We need a shelf for the two motor driver boards inside a food-carrying robot's skirt. Take the robot's column axis as datum, x to its left, y to the rear.

- Four pillars stand at x ±155, y ±105. Their M8 studs pass up through the shelf into the next pillars.
- The column, 40 mm square, is already standing, with a wider plate welded on above. The shelf has to come in from the side.
- The boards, 128 × 48 mm, have M3 holes on 120 × 40 mm, centred at x ±70, y 88. Their solder side needs air beneath.
- Cables rise at x ±90, y −8; at x −124 to −131, y −10 to 8; and near x 0, y −75.
- Keep clear behind y 155, where a battery is lifted out.

The boards weigh a few newtons. Dry indoor air. 300 a year.

The load is trivial, so access and cable routes shape this part. It is a flat 350 × 250 mm plate of 2 mm aluminium 5052-H32, laser-cut, with no folds.

A 46 mm slot runs from just past the column to one edge. The plate slides in round the column with 3 mm to spare on each side, and the open slot then passes the cables at x 90. A 100 × 46 mm window takes those on the other side, and a 50 × 50 mm window those at y −75. Two more windows of 96 × 60 mm lie at x ±88, y −75, where nothing is mounted.

Four 9 mm holes take the M8 studs, so the pillars clamp the plate. Eight 4.2 mm holes are drilled for press-in standoffs, which hold the boards off the metal. The rear edge at y 125 stays clear of the battery's path.

CAD program (CadQuery, mm):

```python
"""Middle deck. Carries the driver boards."""

import cadquery as cq

CLEAR = {3: 3.4, 4: 4.5, 5: 5.5, 6: 6.6, 8: 9, 10: 10.5}  # clearance holes
STANDOFF_HOLE = 4.2
PILLARS = [(s * 155, v * 105) for s in (1, -1) for v in (1, -1)]
DECK, DECK_T, DECK_SLOT, DECK_WINDOWS = (350, 250, 20), 2, 46, [((s * 88, -75), (96, 60, 14)) for s in (1, -1)]
DRIVER_HOLES = (120, 40)
DRIVERS = [(70, 88), (-70, 88)]


def corners(size, at=(0, 0)):
    return [(at[0] + s * size[0] / 2, at[1] + v * size[1] / 2) for s in (1, -1) for v in (1, -1)]


def rounded_plate(length, width, radius, at=(0, 0)):
    return (
        cq.Workplane("XY")
        .center(*at)
        .rect(length, width)
        .extrude(DECK_T)
        .edges("|Z")
        .fillet(radius)
    )


DRIVER_STANDOFFS = [p for at in DRIVERS for p in corners(DRIVER_HOLES, at)]
holes = {STANDOFF_HOLE: DRIVER_STANDOFFS}
windows = [((-95, 0), (100, 46, 14)), ((0, -75), (50, 50, 14))]

deck = rounded_plate(*DECK)
deck = deck.cut(rounded_plate(DECK[0], DECK_SLOT, 4, at=((DECK[0] - DECK_SLOT) / 2, 0)))
for at, size in DECK_WINDOWS + windows:
    deck = deck.cut(rounded_plate(*size, at=at))
for d, places in {CLEAR[8]: PILLARS, **holes}.items():
    deck = deck.faces(">Z").workplane(origin=(0, 0, 0)).pushPoints(places).hole(d)

result = deck
```
